A steel dowel fixes the angle between a drive and the table hub above it. The table carries welding voltage, about 100 V, and none may reach the drive, so something has to sit between dowel and hub.

From the drive's output face, upward:
- The dowel is Ø16 m6 and stands 20 mm out.
- An insulating disc, 4 mm thick, has a Ø25 hole round it.
- The hub lies from 4 to 23 mm, with a reamed Ø24 H7 hole.

The hub's screws normally carry the torque. If they come loose, the drive's peak of 1,750 N m puts 25 kN sideways on the dowel, 70 mm from the axis. The piece must stay in the hub when the hub is lifted off. Grease and brush dust are about. 100 a year.

Side force on an insulator points to phenolic laminate, which is stiff and strong in compression. The dowel bears over 16 mm inside the hub, so 25 kN gives 25,000 / (16 × 16) = 98 MPa. I accept that as a rare overload, not as a standing load; it is to be tested.

The bush is 23 long. It starts on the drive's face, passes through the disc and ends flush with the hub's top, so the dowel never faces bare steel. The wall is 4 mm, all that the two diameters allow.

Outside it is 24.05, a light press fit that keeps it in the hub. The bore is turned to 16.10 for the dowel to slide in and out, because the press fit closes it by about as much as it squeezes the outside, 0.03 to 0.05. A bore of 16.05 would end at 16.00 to 16.02 for a dowel of 16.01 to 16.02, which can jam. From 16.10 it ends at 16.05 to 16.07, and leaves the dowel 0.03 to 0.06 of play. A 0.5 mm chamfer on both edges of the lower end leads the bush into the hub and the dowel into the bush.

I turn it from rod, bore it and part it off.

The part in build123d (millimetres):

```python
"""Dowel bush."""

from build123d import *

LEAD_IN = 0.5
DRIVE_DOWEL_D = 16
UP, DOWN = (Align.CENTER, Align.CENTER, Align.MIN), (Align.CENTER, Align.CENTER, Align.MAX)
TABLE_HUB_T = 22
TABLE_HUB_RECESS = 3
INSULATOR_T = 4
BUSH_D = 24
BUSH_TIGHT = 0.05
BUSH_PLAY = 0.1  # before pressing; the press fit takes 0.03 to 0.05 of it
BUSH_L = INSULATOR_T + TABLE_HUB_T - TABLE_HUB_RECESS


def drill(spots, d, top, depth):
    """Plain holes, down from a height."""
    with Locations(*[(x, y, top) for x, y in spots]):
        Cylinder(d / 2, depth, align=DOWN, mode=Mode.SUBTRACT)


with BuildPart() as bush:
    Cylinder((BUSH_D + BUSH_TIGHT) / 2, BUSH_L, align=UP)
    drill([(0, 0)], DRIVE_DOWEL_D + BUSH_PLAY, BUSH_L, BUSH_L)
    chamfer(bush.faces().sort_by(Axis.Z)[0].edges(), LEAD_IN)

result = bush.part
```
